Please design the upper rear cross-member of a hose winch. It keeps the two side plates 284 mm apart and square to each other, and holds down the edge of a sheet cover.

Datum is the drum's axis. One countersunk M6 × 16 screw comes through each 6 mm plate, 113 mm aft of the axis and 160 mm above it. The cover's flat underside lies 170 mm above the axis. The cover turns down at 131 mm aft with an inside radius of 8 mm. Two M4 × 8 screws come down through its 1.5 mm sheet, 90 mm either side of the middle and 113 mm aft.

The hose pulls the frame sideways with up to 52 N. The winch stands on an open deck in rain. One for each boat, 30 a year.

Fifty-two newtons are nothing for any bar here, so the threads and the cover set the section. I use 20 mm square aluminium 6061, sawn to 284 mm, drilled, tapped and anodised. The sawn length sets the distance between the plates, so the ends must be square.

With the end screws on its centre line, the bar's top comes exactly to the cover's underside, 10 mm higher. Its rear edge is at 123 mm, just where the cover's bend begins; a wider bar would foul the radius. The flat top gives the cover a seat along its whole width, which a round rod wouldn't.

The ends are tapped M6, 14 mm deep, for 10 mm of screw. The two M4 holes in the top are threaded 10 mm deep for 6.5 mm of screw, and their drilled ends stay inside the bar.

The part in FreeCAD (millimetres):

```python
"""Tie bar. The origin is the bar's middle, 113 aft of the drum's axis and 160 above it; X runs along the bar, Y aft and Z up."""

import FreeCAD as App
import Part
from FreeCAD import Vector

PORT = Vector(1, 0, 0)
STARBOARD = Vector(-1, 0, 0)
PITCH = {3: 0.5, 4: 0.7, 5: 0.8, 6: 1, 8: 1.25, 12: 1.5, 16: 1.5, 20: 1.5}  # ISO metric; M12 to M20 are the fine gland threads


def facing(at, way):
    """The place at which a piece's +Z looks along way."""
    return App.Placement(at, App.Rotation(Vector(0, 0, 1), way))


def half_section(points):
    """Half of a round piece, (radius, z), to be revolved about Z."""
    corners = [Vector(r, 0, z) for r, z in points]
    return Part.Face(Part.makePolygon(corners + corners[:1]))


def tapped(d, depth):
    """A blind thread down from z = 0, with the tap drill's run-out and point."""
    core, end = (d - PITCH[d]) / 2, depth + 3 * PITCH[d]
    profile = half_section([(0, 1), (d / 2, 1), (d / 2, -depth), (core, -depth), (core, -end), (0, -end - 0.6 * core)])
    return profile.revolve(Vector(0, 0, 0), Vector(0, 0, 1), 360)


PLATE_X = 142
BAR = 20
TIE_THREAD = 14
COVER_SCREWS_X = (-90, 90)

bar = Part.makeBox(2 * PLATE_X, BAR, BAR, Vector(-PLATE_X, -BAR / 2, -BAR / 2))
for place in (facing(Vector(PLATE_X, 0, 0), PORT), facing(Vector(-PLATE_X, 0, 0), STARBOARD)):
    bar = bar.cut(tapped(6, TIE_THREAD).transformed(place.toMatrix()))
for x in COVER_SCREWS_X:
    bar = bar.cut(tapped(4, 10).translated(Vector(x, 0, BAR / 2)))

result = bar
Part.show(result)
```
